Two of these carry the hand-turned trim screw of our glass lifter in its steel block, one at each end, and also take its thrust.

Datum is the block's middle. The block is 36 mm long with a 22 mm reamed bore, crossed at the middle by a 14 mm hole that must stay open for grease. The screw's journal is 17.90 mm across. Its thrust faces, 26 mm across at the thread's end and 24 mm at the handwheel's, stand 40.2 mm apart, and the screw should keep 0.2 mm of end play between them.

Thrust reaches 1.2 kN on the 26 mm face, at hand speed, with occasional greasing. The bush must stay put in the block without further parts. Eighty a year.

One flanged bush does both jobs: its bore guides the journal and its flange takes the thrust. The flange is 2 mm thick. Two of them on a 36 mm block make 40.0 mm, which leaves the 0.2 mm of play asked for.

At 26 mm across, the flange matches the loaded thrust face. Outside the bore's chamfer that is 247 mm² of bearing area, so 1.2 kN presses with 4.9 MPa, easy for greased phosphor bronze at hand speed.

The barrel is 9 mm long. It ends 9 mm from the block's middle, 2 mm clear of the grease hole. Its outside is 22.05 mm, a press fit that needs no other fixing. The bore is 18 mm; the journal's 0.1 mm allows for its closing when pressed in.

It is turned from bar, with seat and bore in one chucking so that they run true.

CAD program (CadQuery, mm):

```python
"""Screw bush. z = 0 is the block's end face, 18 mm from its middle, and z points out of the block."""

import cadquery as cq

LEAD_IN = 0.5  # chamfer on bores and shaft ends
TIGHT = 0.05
BUSH_FLANGE = 2
JOURNAL = 18
SCREW_BUSH = 22
STOP_WASHER = (26, 4)

bore = JOURNAL
seat = SCREW_BUSH
length = 9
flange = STOP_WASHER[0]

result = (
    cq.Workplane("XY")
    .circle((seat + TIGHT) / 2)
    .extrude(-length)
    .faces(">Z")
    .workplane()
    .circle(flange / 2)
    .extrude(BUSH_FLANGE)
    .faces(">Z")
    .workplane()
    .hole(bore)
    .faces("<Z")
    .edges()
    .chamfer(LEAD_IN)
    .faces(">Z")
    .edges(cq.selectors.RadiusNthSelector(0))
    .chamfer(LEAD_IN)
)
```
